The four posts of a robot's inner frame need a common footing, which also passes their load to the mounting bolts. With the datum in the middle of the posts, they stand at x = ±235, y = ±165 mm. Each is 60 mm wide in x and 30 mm in y, and has two M8 threads in its end, 22 mm deep and 30 mm apart in x. Four M6 bolts hold the robot down at x = ±185, y = ±165, each over a 14 mm metal sleeve. On the road, shaken with 0.5 g, a post presses with up to 1.9 kN. The footing lies inside a plastic tub, 572 × 390 mm, on a flat floor that mustn't be relied on for support. Sixty a year.

The load has only a short way to go, from each post to the bolt beside it, so a flat plate does it. The bolt stands 20 mm from the post's face: 1,900 × 20 = 38 N m, on a strip about 40 mm wide and 6 mm thick, gives 158 MPa. The strip is no wider because the plate ends 15 mm from the bolt's middle; on the post's own 30 mm alone it would be 211. Aluminium 6061-T6 yields at about 240.

The plate measures 540 × 360 mm and stays 15 mm clear of the tub's sides. It lies on the tub's floor, so the eight M8 screws enter from below with sunk heads; 6 mm is enough for a countersink 4.6 mm deep. M8 × 25 screws then reach 19 mm into the posts.

In the middle, where no load crosses, a window of 280 × 270 mm saves 1.2 kg. Laser cutting makes outline, window and bolt holes in one go, and only the eight sunk holes are left for the drill.

The model, in CadQuery:

```python
"""Floor plate. The middle of the posts lies at x = 0, y = -70; z = 0 is the underside."""

import cadquery as cq

CLEARANCE = {3: 3.4, 4: 4.5, 5: 5.5, 6: 6.6, 8: 9}
SUNK_HEAD = 2.24
SUNK_FLAT = 0.1
CELL = 30
POST_X, POST_YS, FLOOR_T, FLOOR_HALF = 235, (-235, 95), 6, 270
BODY_BOLT_X = 185

y0, y1 = POST_YS[0] - CELL / 2, POST_YS[1] + CELL / 2
middle = (0, (y0 + y1) / 2, 0)
post_pitch = POST_YS[1] - POST_YS[0]

window = (
    cq.Workplane("XY", origin=middle)
    .rect(2 * 140, y1 - y0 - 2 * 45)
    .extrude(FLOOR_T)
    .edges("|Z")
    .fillet(20)
)

plate = (
    cq.Workplane("XY", origin=middle)
    .rect(2 * FLOOR_HALF, y1 - y0)
    .extrude(FLOOR_T)
    .edges("|Z")
    .fillet(6)
    .cut(window)
)

# body bolts
plate = (
    plate.faces(">Z")
    .workplane(origin=middle)
    .rarray(2 * BODY_BOLT_X, post_pitch, 2, 2)
    .hole(CLEARANCE[6])
)

# post screws, sunk into the underside
post_screws = [
    (x + dx, y)
    for x in (-POST_X, POST_X)
    for y in (-post_pitch / 2, post_pitch / 2)
    for dx in (-CELL / 2, CELL / 2)
]
plate = (
    plate.faces("<Z")
    .workplane(origin=middle)
    .pushPoints(post_screws)
    .cskHole(CLEARANCE[8], SUNK_HEAD * 8 + 2 * SUNK_FLAT, 90)
)

result = plate
```
